Four propellers need ducts round them, and a floating camera body needs a deck to stand on. One part does both. Datum: frame centre, top of the base plate; nose toward -x; mm.

- Motor axes (±33.9, ±36.75); propellers 55.9 across, about 10 up.
- Plate: 2.4 holes for M2 screws from below at (-34.8, ±4.6), (45, ±7.3).
- M2-threaded standoffs, 4 across: 10 tall at (0, ±36.75), 8 tall at (28.6, 0).
- Rubber balls hold by a neck 3.9 across and 1.3 long, above a cone 5.4 wide and 2.6 long. Seats 11.5 up at (0, ±25), (34.4, 0); 10.3 up at (-46.8, ±6).
- The controller at the centre stays open from above.
- Loads: 30 N straight back on a front duct; 2.3 N through the balls.
- Outdoors, inside a 160 square; 20,000 a year.

A knock on one duct should reach every fixing, so rings, deck and legs are one moulding in PA6-GF30, tough and stiff for its weight. Everything is shaped to draw along the duct axes.

The bores are 58 mm, 1.05 mm clear of the blade tips, with a rounded inlet lip and a wall of about 2 mm. The draft widens the outlet slightly. The deck is 1.4 mm thick, so the balls' 1.3 mm necks are lightly stretched in 3.8 mm eyes.

Four 4.2 mm posts have cored holes for thread-forming screws. Recesses 4.2 mm wide and 0.7 mm deep fit over the side standoffs and centre the rings on the motors. The nose balls' cones cut into the line of the front duct walls, so 10 mm wells carry the wall past them, leaving about 1.5 mm. Two 1.4 mm gussets take a front knock past those wells to the legs. A hatch leaves the controller open.

The model, in CadQuery:

```python
"""Guard. Heights count from 4 mm below the brief's datum: the base plate's top is at z = PLATE_TOP = 4."""

import cadquery as cq
from math import radians, sin, sqrt, tan

MOTOR_DIAGONAL = 100
ROTOR_X = 33.9
ROTOR_Y = sqrt((MOTOR_DIAGONAL / 2) ** 2 - ROTOR_X**2)
ROTORS = [(sx * ROTOR_X, sy * ROTOR_Y) for sx, sy in ((-1, -1), (1, -1), (1, 1), (-1, 1))]
PAD_T, PLATE_T, SPACER_L = 2, 2, 10
REAR_SPACER_L = 8  # leaves room for a boss under the thin deck
PLATE_TOP = PAD_T + PLATE_T
SPACER_TOP, REAR_SPACER_TOP = PLATE_TOP + SPACER_L, PLATE_TOP + REAR_SPACER_L
DRAFT = 0.7
SLOPE = tan(radians(DRAFT))
M2_CLEAR = 2.2
M2_PILOT = 1.75
SUNK_D = 3.8
SUNK_RIM = 0.1
LEAD_IN = 0.3
SPACER_D = 4
SIDE_SPACERS, REAR_SPACER = [(0, -ROTOR_Y), (0, ROTOR_Y)], (28.6, 0)
POSTS = [(x, side * y) for x, y in ((-34.8, 4.6), (45, 7.3)) for side in (-1, 1)]  # a screw boss behind each of the guard's four legs
BORE_R, RING_WALL, RING_R = 29, 2, 33.5
RING_BOTTOM, THROAT_Z, SKIRT_Z, DECK_Z, GUARD_TOP = 11.2, 13.8, 15.2, 15.5, 18.4
LIP = [(BORE_R - 0.03, 15.4, 3.6), (32.3, GUARD_TOP + 0.05, 2)]
RIM_ROUND, DECK_ROUND, DECK_T = 0.6, 0.4, 1.4
WAIST_R = (16, 13.5, 16, 22)  # concave sweeps between the rings: left, tail, right, nose
DECK_ALONG = [(-52, 21), (-50.5, DECK_Z, 1), (45.5, DECK_Z, 9), (52, 21)]
DECK_ACROSS = [(0, 21), (35.4, 21), (31.8, DECK_Z, 3), (0, DECK_Z)]
DECK_UNDERSIDE = [(-53, 16), (-52.8, DECK_Z - DECK_T), (44, DECK_Z - DECK_T), (48.5, 16)]
DECK_W = 68
HATCH_L, HATCH_W, HATCH_RIM_R, HATCH_R = 41.2, 42, 31.4, 3
COAMING_T, COAMING_W, NOSE_WALL = 1.6, 33, (-41, 1.6, 14)  # walls under the deck: round the hatch, and between the front legs (x, thickness, width)
APRON_T = 1.2
APRON = [(18, 16), (14.6, 15, 2), (11.8, 12.4, 3)]
FRONT_LEG = [(-47, 12), (-47, RING_BOTTOM), (-41.6, RING_BOTTOM, 3), (-41.1, PLATE_TOP), (-32.5, PLATE_TOP), (-32.2, RING_BOTTOM, 2.5), (-28, RING_BOTTOM), (-28, 12)]
REAR_LEG = [(36, 12), (36, RING_BOTTOM), (42, RING_BOTTOM, 4), (42.5, PLATE_TOP), (47.3, PLATE_TOP), (47.8, RING_BOTTOM, 4), (53, RING_BOTTOM), (53, 12)]
LEG_CHANNELS, LEG_CHANNEL_W, LEG_CHANNEL_Y, LEG_BACK = (-38.7, -35.7), 2, 6.9, 1.4
NOSE_WINDOW, NOSE_WINDOW_DEPTH = [(-40.4, 6.8, 0.4), (-37.6, 6.8, 0.4), (-37.6, 5, 0.4), (-31.4, 5, 0.8)], 1.6  # in the deck, under the camera
POST_D, POST_HOLE_DEPTH = 4.2, 7.5
RIB_T, RIB_Y, WELL_D = 1, 2, 10  # ribs under the deck, and a well round each nose ball that carries the ring's wall past it
GUSSET, GUSSET_T = [(-53, DECK_Z - 1), (-53, 13), (-40.6, 5.5), (-40.6, DECK_Z - 1)], 1.4  # two webs carry a knock on the front rings past the wells to the legs
SPACER_BRIDGE, SPACER_BOSS_D = (8, 6.4), 5.2  # a bridge from duct to duct over each side spacer, a boss over the rear one
SPACER_SEAT_D, SPACER_SEAT_DEPTH = SPACER_D + 0.2, 0.7  # the side spacers centre the rings on the motor pads
WEB_SCREWS = [*[(x, y, GUARD_TOP) for x, y in SIDE_SPACERS], (*REAR_SPACER, DECK_Z)]
WEB_MARK, WEB_MARK_DEPTH = [(0, 43.4, 0.9), (5.9, 54, 0.8), (-5.9, 54, 0.8)], 0.4
WEB_POCKET, WEB_T = [(0, 40.5, 1.6), (8, 55.2, 1.2), (-8, 55.2, 1.2)], 1.7
BALL_NECK_D = 3.8
BALL_SEAT_D = 4.8
BARB_D = 5.4
BARB_PLAY = 0.15  # round a nose ball's barb in its well
NOSE_BALL, SIDE_BALL_Y, TAIL_BALL_X = (-46.8, 6), 25, 34.4
NOSE_DROP, NOSE_DIMPLE_D = 1.2, 6.8  # the nose balls stand in dimples, so that a level camera's 23.3 mm barrel passes over their heads
NOSE_SEAT_Z = DECK_Z - NOSE_DROP
NOSE_BALLS = [(NOSE_BALL[0], side * NOSE_BALL[1], NOSE_SEAT_Z) for side in (-1, 1)]
SIDE_BALLS, TAIL_BALL = [(0, side * SIDE_BALL_Y, DECK_Z) for side in (-1, 1)], (TAIL_BALL_X, 0, DECK_Z)
BALLS = [*NOSE_BALLS, *SIDE_BALLS, TAIL_BALL]
EYE_T = DECK_T
EYE_LEAD_IN = 0.35


def outline(corners, plane):
    """A closed outline through corners (x, y) or (x, y, radius)."""
    wire = None
    for before, corner, after in zip(corners[-1:] + corners[:-1], corners, corners[1:] + corners[:1]):
        point = cq.Vector(*corner[:2])
        radius = corner[2] if len(corner) > 2 else 0
        back = (cq.Vector(*before[:2]) - point).normalized()
        onward = (cq.Vector(*after[:2]) - point).normalized()
        half = back.getAngle(onward) / 2
        reach = radius / tan(half)
        start = point + back * reach
        wire = plane.moveTo(start.x, start.y) if wire is None else wire.lineTo(start.x, start.y)
        if radius:
            middle = point + (back + onward).normalized() * (radius / sin(half) - radius)
            wire = wire.threePointArc(middle, point + onward * reach)
    return wire.close()


def both_y(corners):
    """One side's corners and their mirror image across y = 0."""
    return [c for c in corners if c[1] or len(c) > 2] + [(c[0], -c[1], *c[2:]) for c in reversed(corners) if c[1]]


def both_x(corners):
    """One side's corners and their mirror image across x = 0."""
    return [c for c in corners if c[0]] + [(-c[0], *c[1:]) for c in reversed(corners) if c[0]]


def on_side(corners, side):
    return [(c[0], side * c[1], *c[2:]) for c in corners]


def level(z):
    return cq.Workplane("XY", origin=(0, 0, z))


def flank(y):
    """The plane at y, drawn in x and z."""
    return cq.Workplane("XZ", origin=(0, y, 0))


def station(x):
    """The plane at x, drawn in y and z."""
    return cq.Workplane("YZ", origin=(x, 0, 0))


def turned(corners):
    """A body of revolution about z, from corners (r, z) or (r, z, radius)."""
    return outline(corners, flank(0)).revolve(360, (0, 0, 0), (0, 1, 0))


def copies(body, places):
    return cq.Workplane().newObject([body.val().translate(cq.Vector(*place)) for place in places])


def cones(bottom_r, top_r, height, places):
    """Upright cones that stand on places."""
    return cq.Workplane().newObject([cq.Solid.makeCone(bottom_r, top_r, height, cq.Vector(*place)) for place in places])


def cut_edges(body, tool):
    """The edges where the cut made by tool breaks through the body's other faces."""
    skin = cq.Compound.makeCompound(tool.faces().vals())
    seams = cq.Compound.makeCompound(tool.edges().vals())

    def on_cut(edge):
        middle = cq.Vertex.makeVertex(*edge.positionAt(0.5).toTuple())
        return skin.distance(middle) < 0.001 < seams.distance(middle)

    return body.edges().filter(on_cut)


def under_rim(edge):
    """Whether an edge runs where a duct wall meets the underside of its rim."""
    p = edge.positionAt(0.5)
    from_axis = min((p - cq.Vector(*c, p.z)).Length for c in ROTORS)
    return abs(p.z - SKIRT_Z) < 0.001 and abs(from_axis - BORE_R - RING_WALL) < 0.1


def guard_outline(z, inset=0):
    """Four rings, and a concave sweep between each two."""
    centres, waists = [cq.Vector(*c) for c in ROTORS], []
    for a, b, r in zip(centres, centres[1:] + centres[:1], WAIST_R):
        middle = (a + b) * 0.5
        waists.append(middle + middle.normalized() * sqrt((RING_R + r) ** 2 - ((b - a).Length / 2) ** 2))
    rim = lambda centre, toward: centre + (toward - centre).normalized() * (RING_R - inset)
    start = rim(centres[0], waists[-1])
    wire = level(z).moveTo(start.x, start.y)
    for k, (centre, waist, r) in enumerate(zip(centres, waists, WAIST_R)):
        wire = wire.threePointArc(rim(centre, centre * 2), rim(centre, waist))
        wire = wire.threePointArc(waist - waist.normalized() * (r + inset), rim(centres[(k + 1) % 4], waist))
    return wire.close()


def duct_air():
    """What the air passes: a rounded inlet lip, the throat, and a slowly widening outlet."""
    return turned([(0, 0), (BORE_R + THROAT_Z * SLOPE, 0), *LIP, (RING_R, GUARD_TOP + 0.1), (0, GUARD_TOP + 1)])


def ring_walls(bottom):
    """The outside of the four duct walls, from the skirt down to bottom."""
    top_r = BORE_R + RING_WALL
    height = SKIRT_Z + 0.1 - bottom
    return cones(top_r - height * SLOPE, top_r, height, [(x, y, bottom) for x, y in ROTORS])


def guard_legs():
    """Four tongues of the duct walls that reach down to the plate."""
    front = outline(FRONT_LEG, flank(20)).extrude(40)
    rear = outline(REAR_LEG, flank(20)).extrude(40)
    return front.union(rear).intersect(ring_walls(PLATE_TOP - 1))


def guard_apron():
    """The deeper skirt between the front rings."""
    bottom = min(c[1] for c in APRON) - 1
    outside = guard_outline(SKIRT_Z).extrude(bottom - SKIRT_Z, taper=DRAFT)
    inside = guard_outline(bottom, APRON_T).extrude(SKIRT_Z - bottom + 1, taper=DRAFT)
    front = outline(both_x(APRON), station(-ROTOR_X)).extrude(-(RING_R + 1))
    return outside.cut(inside).intersect(front)


def guard_gussets():
    """From the apron, along the inner side of each nose ball's well, down to the wall between the front legs."""
    section = [(RIB_Y + way * (GUSSET_T / 2 - (SKIRT_Z - z) * SLOPE), z) for way, z in ((-1, SKIRT_Z), (1, SKIRT_Z), (1, PLATE_TOP), (-1, PLATE_TOP))]
    right, left = [outline([(side * y, z) for y, z in section], station(0)).extrude(-(ROTOR_X + RING_R)) for side in (-1, 1)]
    return right.union(left).intersect(outline(GUSSET, flank(RIB_Y + GUSSET_T)).extrude(2 * (RIB_Y + GUSSET_T)))


def deck_hollow():
    """The sunk deck under the canopy, with a ramp up to the rims on each side."""
    along = outline(DECK_ALONG, flank(DECK_W)).extrude(2 * DECK_W)
    across = outline(both_x(DECK_ACROSS), station(-DECK_W)).extrude(2 * DECK_W)
    return along.intersect(across)


def hatch_outline():
    return (
        cq.Sketch()
        .rect(HATCH_L, HATCH_W)
        .push(ROTORS)
        .circle(HATCH_RIM_R, mode="s")
        .reset()
        .vertices()
        .fillet(HATCH_R)
        .reset()
    )


def countersink():
    """Seat and clearance hole of an M2 countersunk screw whose head lies flush at z = 0."""
    return turned([(0, 0.5), (SUNK_D / 2 + 0.05, 0.5), (SUNK_D / 2 + 0.05, 0.05 - SUNK_RIM), (M2_CLEAR / 2, -SUNK_RIM - (SUNK_D - M2_CLEAR) / 2), (M2_CLEAR / 2, -5), (0, -5)])


def pilot_hole(depth):
    """Drafted, cored hole with a lead-in for an M2 thread-forming screw, from z = 0 upward."""
    return turned([(0, -0.2), (M2_PILOT / 2 + LEAD_IN + 0.2, -0.2), (M2_PILOT / 2, LEAD_IN), (M2_PILOT / 2 - depth * SLOPE, depth), (0, depth)])


def ball_eye():
    """The hole for a ball's neck, from z = 0 downward, with a lead-in for its cone."""
    r = BALL_NECK_D / 2
    return turned([(0, 0.1), (r + EYE_LEAD_IN + 0.1, 0.1), (r, -EYE_LEAD_IN), (r, -EYE_T - 0.1), (0, -EYE_T - 0.1)])


def make_guard():
    guard = guard_outline(SKIRT_Z).extrude(GUARD_TOP - SKIRT_Z, taper=2)
    guard = guard.faces(">Z").edges().fillet(RIM_ROUND)
    guard = guard.union(guard_apron())
    guard = guard.union(outline(DECK_UNDERSIDE, flank(DECK_W / 2)).extrude(DECK_W))
    guard = guard.union(ring_walls(RING_BOTTOM))
    guard = guard.union(guard_legs())
    ring_drop = RING_BOTTOM - SKIRT_Z
    guard = guard.union(level(SKIRT_Z).rect(HATCH_L + 2 * COAMING_T, COAMING_W).extrude(ring_drop, taper=DRAFT))
    guard = guard.union(
        level(SKIRT_Z).moveTo(NOSE_WALL[0] + NOSE_WALL[1] / 2, 0).rect(*NOSE_WALL[1:]).extrude(PLATE_TOP - SKIRT_Z, taper=DRAFT)
    )
    leg_h = SKIRT_Z - PLATE_TOP
    guard = guard.union(cones(POST_D / 2, POST_D / 2 + leg_h * SLOPE, leg_h, [(x, y, PLATE_TOP) for x, y in POSTS]))
    sill = NOSE_WINDOW[-1][0]
    guard = guard.union(level(SKIRT_Z).moveTo(sill + RIB_T / 2, 0).rect(RIB_T, 2 * LEG_CHANNEL_Y).extrude(ring_drop, taper=DRAFT))
    guard = guard.union(
        level(SKIRT_Z)
        .pushPoints([((sill - HATCH_L / 2) / 2, y) for y in (-RIB_Y, RIB_Y)])
        .rect(-sill - HATCH_L / 2, RIB_T)
        .extrude(ring_drop, taper=DRAFT)
    )
    guard = guard.union(
        level(SKIRT_Z).pushPoints([ball[:2] for ball in NOSE_BALLS]).circle(WELL_D / 2).extrude(ring_drop, taper=DRAFT)
    )
    spread = 2 * leg_h * SLOPE
    guard = guard.union(
        level(SKIRT_Z)
        .pushPoints([(sum(LEG_CHANNELS) / 2, side * LEG_CHANNEL_Y) for side in (-1, 1)])
        .rect(LEG_CHANNELS[1] - LEG_CHANNELS[0] + LEG_CHANNEL_W + 2 * RIB_T + spread, 2 * LEG_BACK + spread)
        .extrude(-leg_h, taper=DRAFT)
    )

    # Seats of the spacers
    seat_z = SPACER_TOP - SPACER_SEAT_DEPTH
    guard = guard.union(level(SKIRT_Z).pushPoints(SIDE_SPACERS).rect(*SPACER_BRIDGE).extrude(seat_z - SKIRT_Z, taper=DRAFT))
    guard = guard.cut(cones(SPACER_SEAT_D / 2 + LEAD_IN, SPACER_SEAT_D / 2, SPACER_SEAT_DEPTH, [(x, y, seat_z) for x, y in SIDE_SPACERS]))
    rear_drop = REAR_SPACER_TOP - SKIRT_Z
    guard = guard.union(level(SKIRT_Z).moveTo(*REAR_SPACER).circle(SPACER_BOSS_D / 2).extrude(rear_drop, taper=DRAFT))
    guard = guard.union(
        level(SKIRT_Z)
        .moveTo((REAR_SPACER[0] + HATCH_L / 2) / 2, 0)
        .rect(REAR_SPACER[0] - HATCH_L / 2, RIB_T)
        .extrude(rear_drop, taper=DRAFT)
    )

    guard = guard.cut(copies(duct_air(), ROTORS))
    hollow = deck_hollow()
    guard = guard.cut(hollow)
    guard = cut_edges(guard, hollow).fillet(DECK_ROUND)
    hatch = level(RING_BOTTOM - 1).placeSketch(hatch_outline()).extrude(GUARD_TOP - RING_BOTTOM, taper=DRAFT)
    guard = guard.cut(hatch)
    guard = cut_edges(guard, hatch).edges(">Z").fillet(DECK_ROUND)
    guard = guard.edges().filter(under_rim).fillet(RIM_ROUND)

    guard = guard.cut(
        level(PLATE_TOP)
        .pushPoints([(x, side * (LEG_CHANNEL_Y + 2)) for side in (-1, 1) for x in LEG_CHANNELS])
        .rect(LEG_CHANNEL_W, 4)
        .extrude(RING_BOTTOM - PLATE_TOP, taper=DRAFT)
    )
    for side in (-1, 1):
        guard = guard.cut(outline(on_side(WEB_MARK, side), level(GUARD_TOP)).extrude(-WEB_MARK_DEPTH, taper=45))
        guard = guard.cut(outline(on_side(WEB_POCKET, side), level(SKIRT_Z)).extrude(GUARD_TOP - WEB_T - SKIRT_Z, taper=3))
    guard = guard.cut(copies(countersink(), WEB_SCREWS))
    guard = guard.cut(copies(pilot_hole(POST_HOLE_DEPTH), [(x, y, PLATE_TOP) for x, y in POSTS]))
    guard = guard.cut(outline(both_y(NOSE_WINDOW), level(DECK_Z)).extrude(-NOSE_WINDOW_DEPTH, taper=2))
    guard = guard.union(guard_gussets())

    # Eyes for the balls
    guard = guard.cut(cones(BALL_SEAT_D / 2 + 0.3, NOSE_DIMPLE_D / 2, NOSE_DROP + 0.1, NOSE_BALLS))
    depth = NOSE_SEAT_Z - DECK_T - RING_BOTTOM + 0.5
    barb_r = BARB_D / 2 + BARB_PLAY
    guard = guard.cut(cones(barb_r + depth * SLOPE, barb_r, depth, [(x, y, z - DECK_T - depth) for x, y, z in NOSE_BALLS]))
    return guard.cut(copies(ball_eye(), BALLS))


result = make_guard()
```
